Crews level our vehicle on the quay by sliding weights along its belly. You design the track. The hull tube there is 147.3 mm in diameter and 935 mm long, anodised aluminium, painted only after parts are bonded to it; it can't be drilled, as it keeps out 10 bar. Stations are from the tube's front end.

Eight steel weights, 0.17 kg each, are 40 mm long and must clamp anywhere from 339 to 880 mm. Each has a 12.7 mm groove, 3.5 mm deep, that rides over the track, and an M4 screw with a square nut 7 mm wide and 2.2 mm thick. Reckon with 1 kN of clamp per screw.

Two steel bands round the hull, 12 mm wide and 0.8 mm thick, cross at 601.5 and 826.5 mm and can't move. Keep the last 12 mm of tube at each end free for joint screws. Sea water; 40 a year.

With no holes allowed, the track is bonded, so it needs a long contact face that fits the hull. One rail of 870 mm, from 50 to 920 mm, covers the range and gives about 10,000 mm² of glue.

Forty rails are 35 m of section a year, too little for an extrusion die. I mill it from 12 x 10 mm bar in 6063-T6 and anodise it. The underside is cut to the hull's radius, which leaves 8.4 mm of height at the middle.

A T-slot, 7.5 mm wide and 4.2 mm high, lets the square nut slide but not turn. Its mouth is 4.5 mm for the M4 screw. The lips are 1.6 mm thick: 1 kN shears 2 × 1.6 × 7 mm² at 45 MPa. The 12 mm width keeps each weight's groove straight.

Two reliefs under the rail, 14.3 mm wide and 1.2 mm high, let the bands pass.

The part in CadQuery (millimetres):

```python
"""Keel rail, drawn upside down: z points away from the hull, whose axis is the y axis. y = 0 is the rail's front end, at station 50.

RAIL_Y and HANDLE_YS (the middles of the carrying handles, the first of which the two bands hold) count from the vehicle's nose, 140 mm ahead of the tube's front end.
"""

import cadquery as cq

HULL_R = 147.3 / 2
CLEAR = {3: 3.4, 3.5: 3.8, 4: 4.5, 5: 5.5}
HANDLE_YS = (854, 1607)
BAND_SPAN = 225
RAIL_Y, RAIL_L, RAIL_W, RAIL_R, RAIL_LIP, RAIL_SLOT = 190, 870, 12, HULL_R + 8.4, 1.6, (7.5, 4.2)
RAIL_RELIEFS, RAIL_RELIEF_W, RAIL_RELIEF_R = [HANDLE_YS[0] + s * BAND_SPAN / 2 - RAIL_Y for s in (-1, 1)], 14.287, HULL_R + 1.2  # the handle's bands pass under it


def rail_bar(width, height, top):
    return cq.Workplane("XZ").center(0, top - height / 2).rect(width, height).extrude(-RAIL_L)


hull = cq.Workplane("XZ").circle(HULL_R).extrude(-RAIL_L)

reliefs = (
    cq.Workplane("XY", origin=(0, 0, RAIL_RELIEF_R))
    .pushPoints([(0, y) for y in RAIL_RELIEFS])
    .rect(2 * RAIL_W, RAIL_RELIEF_W)
    .extrude(-5)
)

rail = (
    rail_bar(RAIL_W, RAIL_W, RAIL_R)
    .cut(rail_bar(CLEAR[4], 2 * RAIL_LIP, RAIL_R + RAIL_LIP))
    .cut(rail_bar(*RAIL_SLOT, RAIL_R - RAIL_LIP))
    .cut(hull)
    .cut(reliefs)
)

result = rail
```
